A toy butterfly needs a base for its body, which shows as the insect's outline from below. Origin on the centre line, Y to the rear.

- It sits on a post that ends in a tongue 7 mm long in Y and 2.5 mm thick, at Y 4.5. A screw with a 4.5 mm washer head is driven into the tongue from above.
- Three upright plates stand on it at Y -27, -12 and 21. Each has a tongue 5 mm long in X, 2.5 mm thick and 2.5 mm high. The first is 20 mm wide, the others up to 16 mm.
- Wings hinge 8 mm above its top face at X ±4.3 and swing to 10° below level. Their fittings leave room out to X ±20.
- Load: 14 N upward through the uprights when a wing is held.
- It must read as head, thorax and tail.
- Built without glue, 20,000 a year.

The plate is both a silhouette and a socket for four tongues, so a laser-cut outline in 2.5 mm plywood covers both jobs.

The outline joins three simple shapes. A 20 mm circle at Y -27 is the head and matches the width of the upright there. An ellipse 19 by 66 is the thorax, and one 14 by 25 is the tail. Together they are 84.5 long. The thorax is about 17 wide at the front hinge upright, which leaves solid wood on both sides of its mortise. The inner corners between the shapes are rounded to 0.5.

All four mortises have inward-bowed ends that grip their tongues by 0.1 at each end, so the uprights stay put while the child fits the wings.

The post's mortise runs along Y, and the screw's washer head overlaps it by 1 on either side. That screw clamps the plate to the post. The uprights are held by friction alone and may pull out if a wing is forced, then push back in.

The part in build123d (millimetres):

```python
"""Lower body plate."""

from build123d import *

NOMINAL_PLY = 2.5  # model maker's basswood plywood
PLY_OVER = 0  # set to each batch as measured, -0.15 to 0.15; only the plywood pieces follow it
PLY = NOMINAL_PLY + PLY_OVER
TAB_GRIP = 0.2  # the tab crushes the crest of each bowed mortise end by half of this
MORTISE_BOW = 0.35
POST_Y = 4.5
POST_TAB = 7
HEAD_Y = -27
HEAD_WIDTH = 20
THORAX_Y, THORAX_WIDTH, THORAX_LENGTH = 2, 19, 66  # centre, full width, full length; the tail likewise
TAIL_Y, TAIL_WIDTH, TAIL_LENGTH = 35, 14, 25
WAIST_RADIUS = 0.5
BODY_TAB = 5
BULKHEAD_PITCH = 33
BULKHEAD_Y = (POST_Y - BULKHEAD_PITCH / 2, POST_Y + BULKHEAD_PITCH / 2)


def mortise(tab):
    """The opening for a tab that lies along x. Its ends bow inward, and the tab crushes them."""
    tight = (tab - TAB_GRIP) / 2
    wide = tight + MORTISE_BOW
    with BuildSketch(mode=Mode.PRIVATE) as opening:
        with BuildLine():
            for end in (1, -1):
                ThreePointArc((end * wide, -PLY / 2), (end * tight, 0), (end * wide, PLY / 2))
                Line((-wide, end * PLY / 2), (wide, end * PLY / 2))
        make_face()
    return opening.sketch


def body_outline():
    """Head, thorax and tail, with the mortises for the head plate and the bulkheads."""
    with BuildSketch(mode=Mode.PRIVATE) as body:
        with Locations((0, HEAD_Y)):
            Circle(HEAD_WIDTH / 2)
        with Locations((0, THORAX_Y)):
            Ellipse(THORAX_WIDTH / 2, THORAX_LENGTH / 2)
        with Locations((0, TAIL_Y)):
            Ellipse(TAIL_WIDTH / 2, TAIL_LENGTH / 2)
        fillet([v for v in body.vertices() if min(abs(v.Y - y) for y in (HEAD_Y, THORAX_Y, TAIL_Y)) > 1], WAIST_RADIUS)
        with Locations([(0, y) for y in (HEAD_Y, *BULKHEAD_Y)]):
            add(mortise(BODY_TAB), mode=Mode.SUBTRACT)
    return body.sketch


with BuildPart() as plate:
    with BuildSketch():
        add(body_outline())
        with Locations((0, POST_Y)):
            add(mortise(POST_TAB), rotation=90, mode=Mode.SUBTRACT)
    extrude(amount=PLY)

result = plate.part
```
